- Sits on the fold pivot of a drone's arm and guides motor leads and a spray hose round the hinge, so that they never kink.
- The hinge fork's cheeks are 26 mm apart, inner face to inner face.
- From each cheek the end of a stainless bush, 12 mm outside, stands 3 mm into the gap; a 10 mm pivot passes through both.
- The arm's root leaves a radius of 20.5 mm round the pivot axis.
- The hose is 8 mm and must not bend tighter than 24 mm at its centre line. Leads are 4.5 mm and thinner.
- The arm folds by up to 136°, by hand, a few times a day.
- Dust, water and spray mix get in, and nobody will grease it.
- 2,000 are needed each year.

The hose sets the diameter: a 24 mm bend less half of an 8 mm hose leaves a 20 mm radius, so the roller is 40 mm across and just clears the root. It is 25.6 mm high, which gives 0.2 mm to each cheek.

It needs no bearing of its own. Its bore, 12.24 mm at the middle, runs on the two bush ends, about 2.8 mm on each, and keeps clear of the pivot. Acetal slides on stainless steel without grease and hardly swells in water.

I mould it, parted in the middle plane. A solid roller would sink and cool slowly, so it has a hub and a rim of about 2 mm joined by a 2 mm web in that plane. Both halves draw straight off. Rim and bore have slight draft from the middle outward, and the edges are eased so that they don't cut into a lead.

The model, in CadQuery:

```python
"""Cable roller. It turns on the inner ends of the fork's bushes, and keeps leads and hose to their bend as the arm folds."""

import cadquery as cq

BUSH_D = 12
ROLLER = (40, 25.6)

r, half, bore = ROLLER[0] / 2, ROLLER[1] / 2, BUSH_D / 2 + 0.12
side = [(bore + 0.12, half - 0.4), (bore + 0.5, half), (bore + 2.3, half), (bore + 2.5, 1), (r - 2.2, 1), (r - 2, half), (r - 0.5, half), (r - 0.12, half - 0.5)]

result = (
    cq.Workplane("XZ")
    .polyline([(bore, 0), *side, (r, 0), *((x, -z) for x, z in reversed(side))])
    .close()
    .revolve(360, (0, 0), (0, 1))
)
```
